A 1.35 kg robot vacuum cleaner meets furniture at 0.21 m/s. Its bumper wraps the front half, moves back 3.5 mm or swings 1.2° either way, and shows which side was hit. Datum: robot centre and floor, y rearward, bumper flush with the shell; it rests 2 mm ahead of that.

Outside it continues the shell: at z = 36, 142 mm radius, with the front hollowed to 122 mm. A rim covers it at z = 65.4, and the shell's sides start at y = -2. Shell bosses of 6 mm stand on 10.4 mm towers, tops at z = 55.2, at (±78, -86) and (±115, -9); the rear towers have fins, 21 mm long in x and level with their tops. Ribs under the deck end at z = 57.5 over all four. The chassis' front wall, up to z = 17, stands 3.5 mm behind the inside of the resting bumper. Spring towers 9.4 x 12.6 mm stand at (±62, -95.6); their 5.4 mm springs push forward at z = 56.2, ending at y = -104. Guide slots 2.1 mm wide stand at (±30, -117.3), up to z = 25. Light beams cross 5 mm gaps at (±45, -107.8, 50.9). Yearly: 50,000.

The bumper must slide, swing and stay captive without a hinge, so it floats. It is one ABS moulding with 2 mm walls, and all its openings face up and down.

A 2 mm flange lies on the front towers and on the rear towers' fins at z = 55.2, and the deck's ribs, 0.3 mm above it, keep it down. Its windows take the 6 mm bosses plus stroke and swing: 8.3 x 13.4 mm at the front pair and 10.6 x 14.9 mm at the rear pair, which ends the swing. Loops round the spring towers are the forward stop, the chassis' front wall is the rear one, and a peg in each loop finds its spring.

Two 1.4 mm ribs run in the guide slots with about 0.3 mm a side, which centres the front yet lets it swing. Flags 1.2 mm thick enter the beams after about 1.3 mm of stroke and touch nothing.

The ends stop at y = -5, 3 mm short of the shell. A full swing moves them 142 x sin 1.2° = 3 mm, and happens while the bumper is still 0.5 mm forward.

The part in build123d (millimetres):

```python
"""Bumper. Drawn flush with the upper shell."""

import math
from build123d import *

WALL = 2
DRAFT = 1
RIB_DRAFT = 0.6
BOSS = 6
LOBE_R, HOLLOW_R, HOLLOW_AT, CORNER_R = 123, 250, 103, 6
RIM_OUT = 5.2
SHOULDER_FOOT, SHOULDER_TOP, BULGE = 36, 66.5, 19
SEAM = 24
SPLIT_Y = -2  # where the shell's sides start
FRONT_WALL_TOP = 17
GUIDES = [(78, -86), (115, -9)]
PROUD, TRAVEL, YAW, YAW_AT = 2, 3.5, 1.2, 1.5  # how far it stands out at rest; its stroke; its swing each way, and the stroke that this takes
BUMPER_FOOT, BUMPER_TOP, BUMPER_HOLLOW, FLANGE = 13, 65, 61, 55.2
BUMPER_LIP = 4.6
BUMPER_END = SPLIT_Y - 3
BUMPER_SPRING, BUMPER_SPRING_X, BUMPER_SPRING_Y = (5.4, 0.35, 15), 62, -91  # outside, wire, fitted length; its fixed end
SPRING_TOWER, SPRING_TOWER_Y = (9.4, 12.6, 1.5), BUMPER_SPRING_Y - 4.6
FLANGE_IN, EAR_R, LOOP_W, LOOP_FLARE, LOOP_BLEND = 3, 11, 4, 8, 12  # its flange under the deck, with ears and loops round the towers
KEEL_X = 30
KEEL_Y = -117.3
KEEL_THICK = 1.4
KEEL_PLAY = 0.35
SWITCH_X = 45
SWITCH_Y = -107.8
FLAG, FLAG_FOOT, TRIP = (1.2, 5, 0.3), 47, 1.3  # a flag covers the beam from 1.3 to 6.3 of stroke, and touches nothing
SIDES = (1, -1)


def sin(angle):
    return math.sin(math.radians(angle))


def cos(angle):
    return math.cos(math.radians(angle))


def tan(angle):
    return math.tan(math.radians(angle))


def pairs(points):
    return [(side * x, y) for x, y in points for side in SIDES]


def oblong(length, width, r, x=0, y=0):
    if 2 * r >= min(length, width):
        dx, dy = max(length - width, 0) / 2, max(width - length, 0) / 2
        return [(x - dx, y - dy, r), (x + dx, y + dy, r)]
    return [(x + i * (length / 2 - r), y + j * (width / 2 - r), r) for i, j in ((1, -1), (1, 1), (-1, 1), (-1, -1))]


def blend(first, second, r, side):
    """The circle of radius r that touches two others."""
    (x0, y0, r0), (x1, y1, r1) = first, second
    p, q, d = abs(r0 - r), abs(r1 - r), math.hypot(x1 - x0, y1 - y0)
    along = (p * p - q * q + d * d) / (2 * d)
    across = side * math.sqrt(p * p - along * along)
    return x0 + (along * (x1 - x0) - across * (y1 - y0)) / d, y0 + (along * (y1 - y0) + across * (x1 - x0)) / d, r


def arc_angles(outline):
    """For each circle: where the outline's normal points as it arrives, and how far it turns there."""
    normals = []
    for (x0, y0, r0), (x1, y1, r1) in zip(outline, outline[1:] + outline[:1]):
        lean = (r0 - r1) / math.hypot(x1 - x0, y1 - y0)
        normals.append(math.degrees(math.atan2(y1 - y0, x1 - x0) - math.acos(round(lean) if abs(abs(lean) - 1) < 1e-9 else lean)))
    return [(a, (b - a) % 360 if r > 0 else -((a - b) % 360)) for (_, _, r), a, b in zip(outline, normals[-1:] + normals, normals)]


def plan(outline, grow=0, z=0):
    """The outline as a face at height z, grown outward."""
    arcs = [[Vector(x + (r + grow) * cos(a + turn * k), y + (r + grow) * sin(a + turn * k), z) for k in (0, 0.5, 1)]
            for (x, y, r), (a, turn) in zip(outline, arc_angles(outline))]
    edges = []
    for arc, following in zip(arcs, arcs[1:] + arcs[:1]):
        edges.append(Edge.make_three_point_arc(*arc))
        if (arc[2] - following[0]).length > 1e-6:
            edges.append(Edge.make_line(arc[2], following[0]))
    return Face(Wire(edges))


def drafted(outline, start, end, grow=0, draft=DRAFT):
    """The outline extruded from height start to end, narrowing by the draft as it goes."""
    faces = plan(outline, grow, start), plan(outline, grow - abs(end - start) * tan(draft), end)
    return Solid.make_loft([face.outer_wire() for face in faces], ruled=True)


class Block(BasePartObject):
    """A drafted extrusion of an outline."""

    def __init__(self, outline, start, end, grow=0, draft=DRAFT, mode=Mode.ADD):
        super().__init__(drafted(outline, start, end, grow, draft), mode=mode)


def skin(section):
    """The section revolved about each arc of the deck's edge; an open one is closed by flat faces."""
    faces = []
    for (x, y, r), (a, turn) in zip(BODY, arc_angles(BODY)):
        points = [Vector(x + (r + p[0]) * cos(a), y + (r + p[0]) * sin(a), p[1]) for p in section]
        ends = [k for k, p in enumerate(section) if len(p) == 2]
        for i, j in zip(ends, ends[1:]):
            edge = Edge.make_line(points[i], points[j]) if j == i + 1 else Edge.make_three_point_arc(*points[i:j + 1])
            faces.append(Face.revolve(edge, abs(turn), Axis((x, y, 0), (0, 0, turn))))
    if section[0] != section[-1]:
        faces += [plan(BODY, *section[0]), plan(BODY, *section[-1])]
    return Solid(Shell(faces)).fix()


def flank(z, depth=0):
    """The point of the side wall at height z, at a depth under its surface."""
    if z <= SHOULDER_FOOT:
        return BULGE - depth + (SHOULDER_FOOT - z) * tan(1.2), z
    return BULGE - SHOULDER_R + math.sqrt((SHOULDER_R - depth) ** 2 - (z - SHOULDER_FOOT) ** 2), z


def side_wall(foot, top, depth=0):
    return [flank(foot, depth), flank(SHOULDER_FOOT, depth), (*flank((SHOULDER_FOOT + top) / 2, depth), "arc"), flank(top, depth)]


def behind(y, lean=0):
    """All that lies behind a cross plane, which leans back as it rises."""
    return Pos(0, y, SEAM) * Rot(-lean, 0, 0) * Solid.make_box(400, 200, 200, Plane((-200, 0, -100)))


SHOULDER_R = ((SHOULDER_TOP - SHOULDER_FOOT) ** 2 + (BULGE - RIM_OUT) ** 2) / (2 * (BULGE - RIM_OUT))
LOBE = (0, 0, LOBE_R)
HOLLOWS = [((HOLLOW_AT + HOLLOW_R) * cos(a), (HOLLOW_AT + HOLLOW_R) * sin(a), -HOLLOW_R) for a in (30, 150, 270)]
BODY = [c for hollow in HOLLOWS for c in (blend(LOBE, hollow, CORNER_R, -1), hollow, blend(LOBE, hollow, CORNER_R, 1), LOBE)]
SPRING_Z = FLANGE + WALL / 2


def bumper_windows():
    """Room for stroke and swing round the shell's bosses and the spring towers; the rear pair ends the swing."""
    windows = []
    for (x, y), play in zip(GUIDES, (2 * KEEL_PLAY + 0.4, 0.1)):
        wide = BOSS + play + 2 * (y - KEEL_Y - YAW_AT) * tan(YAW)
        long = BOSS + TRAVEL + 0.6 + 2 * x * tan(YAW)
        windows += [oblong(wide, long, BOSS / 2, side * x, y + PROUD - TRAVEL / 2) for side in SIDES]
    seat, back = BUMPER_SPRING_Y - BUMPER_SPRING[2], SPRING_TOWER_Y + SPRING_TOWER[1] / 2 + 0.05
    return windows + [oblong(SPRING_TOWER[0] + 2.2, back - seat, 1, side * BUMPER_SPRING_X, (back + seat) / 2 + PROUD) for side in SIDES]


lip, windows = BUMPER_LIP, bumper_windows()
section = [*side_wall(BUMPER_FOOT, BUMPER_TOP), (lip, BUMPER_TOP), (lip - 0.2, FLANGE + WALL), (-FLANGE_IN, FLANGE + WALL), (-FLANGE_IN, FLANGE), (lip + 1.4, FLANGE),
           (lip + 1.55, BUMPER_HOLLOW), *side_wall(BUMPER_FOOT, BUMPER_HOLLOW, WALL)[::-1], flank(BUMPER_FOOT)]
seat = BUMPER_SPRING_Y - BUMPER_SPRING[2] + PROUD
with BuildPart() as bumper:
    add(skin(section))
    add(behind(BUMPER_END, -DRAFT), mode=Mode.SUBTRACT)
    # ears on the screw towers, loops round the spring towers, and pegs for the springs
    with BuildSketch(Plane.XY.offset(FLANGE)):
        for x, y in pairs(GUIDES):
            add(plan([(x, y, EAR_R), (x * 1.08, y * 1.08 - 6, EAR_R)]))
        for (right, y, r), *back, (left, _, _) in windows[-2:]:
            add(plan([(right + LOOP_FLARE, y - LOOP_FLARE, r), *back, (left - LOOP_FLARE, y - LOOP_FLARE, r)], LOOP_W))
        add(plan(BODY, lip - 1), mode=Mode.INTERSECT)
    extrude(amount=WALL)
    roots = [(side * (BUMPER_SPRING_X - 2 * LOOP_FLARE), seat, SPRING_Z) for side in SIDES]
    fillet([bumper.edges().filter_by(Axis.Z).sort_by_distance(root)[0] for root in roots], LOOP_BLEND)
    for window in windows:
        Block(window, FLANGE, FLANGE + WALL, draft=0, mode=Mode.SUBTRACT)
    with Locations(*pairs([(BUMPER_SPRING_X, seat + 2.5)])):
        Block(oblong(3.8, 9, 1.5), FLANGE, FLANGE + WALL, draft=0)
    # ribs that run in the chassis' forks, and flags for the switches
    within = skin([(-1, BUMPER_FOOT), *side_wall(BUMPER_FOOT, BUMPER_HOLLOW, 1), (-1, BUMPER_HOLLOW)])
    for side in SIDES:
        rib = oblong(KEEL_THICK, 12, 0.3, side * KEEL_X, KEEL_Y + PROUD - 6)
        add(drafted(rib, FRONT_WALL_TOP + 1, BUMPER_HOLLOW, draft=-RIB_DRAFT) & within)
    with Locations(*pairs([(SWITCH_X, SWITCH_Y + PROUD - TRIP - FLAG[1] / 2 - 0.1)])):
        Block(oblong(*FLAG), FLAG_FOOT, FLANGE, draft=-RIB_DRAFT)

result = bumper.part
```
